The first reduction of a powered prosthetic knee is a toothed belt outside the frame. Needed: the large wheel, ten a year.
- Belt 2MGT, 2 mm pitch, 12 mm wide, from a 16-tooth motor pulley; ratio 8:1.
- Belt pull up to 108 N, at up to 1,830 rpm, starting and reversing constantly.
- Shaft end 9.97 mm across with a round-ended 3 × 3 × 8 mm key. The seat runs from 1.5 to 14.5 mm outside the frame's face; the cover's inside is at 16 mm.
- Behind the wheel, round the same shaft, is a bearing carrier. Its two screws, about 17.5 mm from the shaft, and its rim must be reached with the wheel in place. The screws' heads stand 1.8 mm outside the frame's face.
- Low inertia.

Eight times 16 gives 128 teeth and an outside diameter of 81 mm. At that radius mass costs the most inertia, so I use 7075 and leave little of it. The rim is about 1.2 mm thick under the grooves, and the web is 2 mm. The wheel is 13 mm wide, 1 mm more than the belt.

Access to the carrier shapes the web: four windows of 26 mm, centred 23.5 mm out, open it from 10.5 to 36.5 mm radius. A key and a hook pass through, and 7 mm of web remains between neighbouring windows. The web is at the wheel's outer end, so the screws' heads stand free in the hollow behind it.

The torque is 108 N × 0.0407 m = 4.4 N·m. A 17 mm hub runs the full width, so the key bears along the whole 5 mm between its round ends. The body is milled, the keyway broached and the teeth hobbed. The bore is bonded to the shaft, so reversals do not work the key loose.

CAD program (CadQuery, mm):

```python
"""Large pulley. z = 0 is the web's outer face, 14.5 mm outside the frame's face; Z points toward the frame."""

import math
import cadquery as cq


def polar(r, angle, about=(0, 0)):
    return (about[0] + r * math.cos(math.radians(angle)), about[1] + r * math.sin(math.radians(angle)))


def pitch_radius(pitch, teeth):
    return teeth * pitch / math.tau


BELT_2, TEETH = 2, 128
BELT_WIDTH, BELT_CORD = 12, 0.254  # belt 2MGT
BELT_GROOVE = (0.76, 0.58, 0.25)  # depth, radius and tip radius
PULLEY_WEB, PULLEY_RIM, PULLEY_BORE, PULLEY_WINDOW_D, PULLEY_WINDOW_R = 2, 1.25, 10, 26, 23.5
HUB_D = 17
KEY_SIZE = 3
KEY_WAY = 1.4
LEAD_IN = 0.4


def pulley_tip(pitch, teeth):
    return pitch_radius(pitch, teeth) - BELT_CORD


def belt_teeth(pitch, teeth):
    """The outline of a timing pulley: round grooves that flare into rounded tips."""
    (depth, r, t), tip = BELT_GROOVE, pulley_tip(pitch, teeth)
    a, b = tip - depth + r, tip - t
    mouth = math.degrees(math.acos((a * a + b * b - (r + t) ** 2) / (2 * a * b)))
    flank = math.degrees(math.atan2(-polar(b, mouth)[1], a - polar(b, mouth)[0]))
    points = []
    for turn in (360 * k / teeth for k in range(teeth)):
        left, right = (
            [polar(t, turn + s * w, polar(b, turn + s * mouth)) for w in (mouth, (mouth + flank) / 2, flank)]
            for s in (-1, 1)
        )
        points += [*left, polar(tip - depth, turn), *right[::-1], polar(tip, turn + 180 / teeth)]
    profile = cq.Workplane("XY").moveTo(*points[0])
    for k in range(0, len(points), 2):
        profile = profile.threePointArc(points[k + 1], points[(k + 2) % len(points)])
    return profile.close()


width = BELT_WIDTH + 1
rim_d = round(2 * (pulley_tip(BELT_2, TEETH) - BELT_GROOVE[0] - PULLEY_RIM))
key_reach = PULLEY_BORE / 2 + KEY_WAY
top = (0, 0, width)

# A key and a hook reach the knee's carrier through the windows.
pulley = (
    belt_teeth(BELT_2, TEETH)
    .extrude(width)
    .faces(">Z").workplane(origin=top)
    .circle(rim_d / 2).circle(HUB_D / 2)
    .cutBlind(PULLEY_WEB - width)
    .faces(">Z").workplane(origin=top)
    .polarArray(PULLEY_WINDOW_R, 45, 360, 4)
    .hole(PULLEY_WINDOW_D)
    .faces(">Z").workplane(origin=top)
    .cskHole(PULLEY_BORE, PULLEY_BORE + 2 * LEAD_IN, 90)
    .faces(">Z").workplane(origin=top)
    .moveTo(key_reach / 2, 0)
    .rect(key_reach, KEY_SIZE)
    .cutThruAll()
)

result = pulley
```
